A battery hatch on an outdoor drone needs a seal against rain and dust (IP54). The hatch comes off at every battery change.

The seal lies on a flat frame round an opening with corners at (-118.5, ±47), (88, ±47) and (117, ±35), rounded by 4 to 6 mm. Two thumb screws, at (-128, 0) and (126, 0), pull the hatch down until it seats. Its pressing foot, 3 mm wide (5.5 mm across the front corners and 4.2 mm across the rearmost ones), then stands 2 mm above the frame; the foot's inner edge runs 0.5 mm outside the opening.

The screws' posts are 10 mm across, so the seal has to stay inside them. Finger force must close the hatch. Quantity: 200 a year.

Two screws have to press a seal some 640 mm long by hand, so it must be soft and narrow. I use a strip of soft closed-cell EPDM foam, since open cells would let rain through, cut as one closed ring from sheet; without a joint there is no butt to leak.

- It is 3 mm wide, the same as the hatch's foot, and starts 0.5 mm outside the opening. Its corners are nearly square outside, so there it widens with the foot, to 5.5 mm at the front and 4.2 mm at the rear. The battery doesn't rub it, and the foot covers its whole width.
- It is 3 mm thick. The seated hatch leaves 2 mm, so the foam is squeezed by a third and can follow small errors in both faces.
- Its outer edge reaches x = -122 at the front and 120.5 at the rear, which leaves 1 mm and 0.5 mm to the screws' posts.

Laser cutting needs no die. The ring is bonded to the frame, so it stays put when the hatch comes off.

The model, in FreeCAD:

```python
"""Gasket."""

import math
import FreeCAD as App
import Part
from FreeCAD import Vector

MOUTH = [(-118.5, 47, 4), (88, 47, 6), (117, 35, 4), (117, -35, 4), (88, -47, 6), (-118.5, -47, 4)]  # the battery passes here
GASKET = (3, 3, 2)  # wide, thick, and as the hatch squeezes it


def outline(corners):
    """A face through corners (x, y, radius)."""
    points, ends = [Vector(x, y, 0) for x, y, _ in corners], []
    for k, (_, _, radius) in enumerate(corners):
        at = points[k]
        back = (points[k - 1] - at).normalize()
        on = (points[(k + 1) % len(points)] - at).normalize()
        half = back.getAngle(on) / 2
        ends.append((
            at + back * (radius / math.tan(half)),
            at + (back + on).normalize() * (radius * (1 / math.sin(half) - 1)),
            at + on * (radius / math.tan(half)),
        ))
    edges = []
    for before, corner in zip(ends[-1:] + ends, ends):
        edges.append(Part.LineSegment(before[-1], corner[0]).toShape())
        edges.append(Part.Arc(*corner).toShape())
    return Part.Face(Part.Wire(edges))


def inset(corners, by):
    """The corners of a clockwise outline whose sides are moved in."""
    points, moved = [Vector(x, y, 0) for x, y, _ in corners], []
    inward = []
    for a, b in zip(points, points[1:] + points[:1]):
        along = (b - a).normalize()
        inward.append(Vector(along.y, -along.x, 0))
    for k, (_, _, radius) in enumerate(corners):
        p, q = inward[k - 1], inward[k]
        at = points[k] + (p + q) * (by / (1 + p.dot(q)))
        moved.append((at.x, at.y, max(radius + math.copysign(by, p.cross(q).z), 0.5)))
    return moved


def round_mouth(wide, thick):
    """A strip round the battery's way in, along the middle of the gasket."""
    middle = 0.5 + GASKET[0] / 2
    outer = outline(inset(MOUTH, -middle - wide / 2)).extrude(Vector(0, 0, thick))
    inner = outline(inset(MOUTH, -middle + wide / 2)).extrude(Vector(0, 0, thick))
    return outer.cut(inner)


gasket = round_mouth(GASKET[0], GASKET[1])

result = gasket
Part.show(result)
```
